Four of these hold a 16 kg drone off the ground. Heights count from the ground: the lower end stands in a ferrule with a 16.15 mm bore, 13 mm deep, whose floor is at 6 mm; the upper end plugs into a clamping socket of the same bore, 19 mm deep, whose floor is at 334 mm and whose mouth is at 315 mm. In the worst landing two legs touch first while the drone drifts, so one leg takes 78 N downward and 39 N sideways at the ground. It is pulled out by hand for transport and used on wet grass and gravel; 800 a year.

Sideways drag decides this part. 39 N at the ground, 315 mm below the socket's mouth, bends the leg with 12.3 N m, and the direction isn't known, so a round tube is the right section.

The two bores call for 16 mm tube, and the distance between their floors makes it 328 mm long. With a 0.8 mm wall the section modulus is 138 mm³, so the stress is 89 MPa and the foot moves about 5 mm. 7075-T6 yields near 500 MPa, which leaves room for much harder landings before the leg stays bent. Each weighs about 35 g.

It is drawn tube sawn square at both ends, with no holes or threads: the socket grips it from outside and the ferrule is bonded on. Anodising protects it from wet ground and from wear in the socket.

The part in build123d (millimetres):

```python
"""Leg. Its lower end is z = 0, which is 6 mm above the ground; z points up."""

from build123d import *

AXIS_Z = 350                                  # height above the ground of the drone's arms, from which SOCKET_TOP counts
LEG_D, LEG_WALL = 16, 0.8
SOCKET_FLOOR = 4
SOCKET_TOP = -12
FERRULE_FLOOR = 2
FOOT_SOLE = 4
LEG_L = AXIS_Z + SOCKET_TOP - SOCKET_FLOOR - FOOT_SOLE - FERRULE_FLOOR


def slab(sketch, low, high, plane=Plane.XY, mode=Mode.ADD):
    """Extrudes a sketch between two heights over a plane."""
    extrude(plane.offset(low) * sketch, high - low, dir=plane.z_dir, mode=mode)


def ring(outer, inner=0):
    with BuildSketch() as sketch:
        Circle(outer)
        if inner:
            Circle(inner, mode=Mode.SUBTRACT)
    return sketch.sketch


d = LEG_D
wall = LEG_WALL
length = LEG_L

with BuildPart() as tube:
    slab(ring(d / 2, d / 2 - wall), 0, length)

result = tube.part
```
